This panel closes the front of a wafer stage controller, carries its controls and admits cooling air; 500 a year. Millimetres: x from the centreline, h from the case's underside.

- Case: 129 wide, 268 high; M4 threads at x ±57.5, h 3 and 265; M3 at x ±54, h 71 and 197. A tray runs forward 2 below it.
- Snap-in selectors, 30.5 × 19: x 0, ±38.5, h 250. Buttons, 8 bush: same x, h 151.5 and 180.5. Snap-in rocker, 13.5 × 28: x 40, h 20. Barbs catch 2.5 behind the bezels.
- Fan behind: x −4.5, h 86.5, hub 34; press-in posts, 4.2 across, on an 82.5 square. Foam filter in front, 86.5 square with its corners cut off by 11, sealed at its rim.
- Welded earth stud on the back: x 5, h 25.

Room 10 to 40 °C. Wheeling at 2 g loads the top sideways with 6.5 × 2 × 9.81 / 2 = 64 N.

Every opening goes straight through, so one flat laser-cut sheet does the job without tooling. 5052-H32 takes the welded stud and is soft enough for the posts to press in. The barbs set the thickness at 2.5 mm.

The outline is 132 × 271 mm, 1.5 mm beyond the case all round. Flush with the case, it would leave 0.75 mm of metal under the lower 4.5 mm corner holes. Now there is 2.25 mm, and the tray is still 0.5 mm clear.

The intake is 80 mm across, which leaves the foam's rim at least 3.25 mm to seal on. Eight spokes, 3 mm wide, keep the foam out of the fan. They meet in a 34 mm disc in front of the fan's hub, where no air would pass anyway.

The sideways load acts 262 mm above the lower screws, which stand 115 mm apart: 64 × 262 / 115 = 146 N on each. Over 4 × 2.5 mm of hole wall that is 15 MPa, which is harmless.

The part in build123d (millimetres):

```python
"""Front panel."""

from build123d import *

M3_CLEAR, M4_CLEAR = 3.4, 4.5
CLINCH_HOLE = {3: 4.2, 4: 5.4}
CASE_W = 129
CASE_H = 268
PORT_X = 57.5
PORT_H = 3
COVER_T = 1.5
INNER_X = CASE_W / 2 - COVER_T
CORNERS = [(x, h) for h in (PORT_H, CASE_H - PORT_H) for x in (-PORT_X, PORT_X)]
FRONT_ANGLE_H, FRONT_ANGLE_Y = (CASE_H / 2 - 63, CASE_H / 2 + 63), 9
PANEL_W, PANEL_H, PANEL_T = 132, 271, 2.5
PANEL_SCREWS = [(s * (INNER_X - FRONT_ANGLE_Y), h) for h in FRONT_ANGLE_H for s in (-1, 1)]
COLUMNS = [38.5 * k for k in (-1, 0, 1)]
SELECTOR_H = 250
SELECTOR_CUT = (30.5, 19)
START_H = 180.5
STOP_H = 151.5
BUSH_D = 8
ROCKER_AT = (40, 20)
ROCKER_CUT = (13.5, 28)
FAN_AT = (-4.5, 86.5)
FAN_SIZE = 92
FAN_PITCH = 82.5
FAN_HUB = 34
INTAKE_D = 80


def fan_holes():
    return GridLocations(FAN_PITCH, FAN_PITCH, 2, 2)


with BuildPart() as panel:
    with BuildSketch():
        with Locations((0, CASE_H / 2)):
            Rectangle(PANEL_W, PANEL_H)
        with Locations(FAN_AT):  # spokes that back the filter
            Circle(INTAKE_D / 2, mode=Mode.SUBTRACT)
            Circle(FAN_HUB / 2)
            for angle in range(0, 180, 45):
                Rectangle(FAN_SIZE, 3, rotation=angle)
            with fan_holes():
                Circle(CLINCH_HOLE[3] / 2, mode=Mode.SUBTRACT)
        with Locations(CORNERS):
            Circle(M4_CLEAR / 2, mode=Mode.SUBTRACT)
        with Locations(PANEL_SCREWS):
            Circle(M3_CLEAR / 2, mode=Mode.SUBTRACT)
        with Locations([(x, SELECTOR_H) for x in COLUMNS]):
            Rectangle(*SELECTOR_CUT, mode=Mode.SUBTRACT)
        with Locations([(x, h) for x in COLUMNS for h in (START_H, STOP_H)]):
            Circle(BUSH_D / 2 + 0.2, mode=Mode.SUBTRACT)
        with Locations(ROCKER_AT):
            Rectangle(*ROCKER_CUT, mode=Mode.SUBTRACT)
    extrude(amount=PANEL_T)

result = panel.part
```
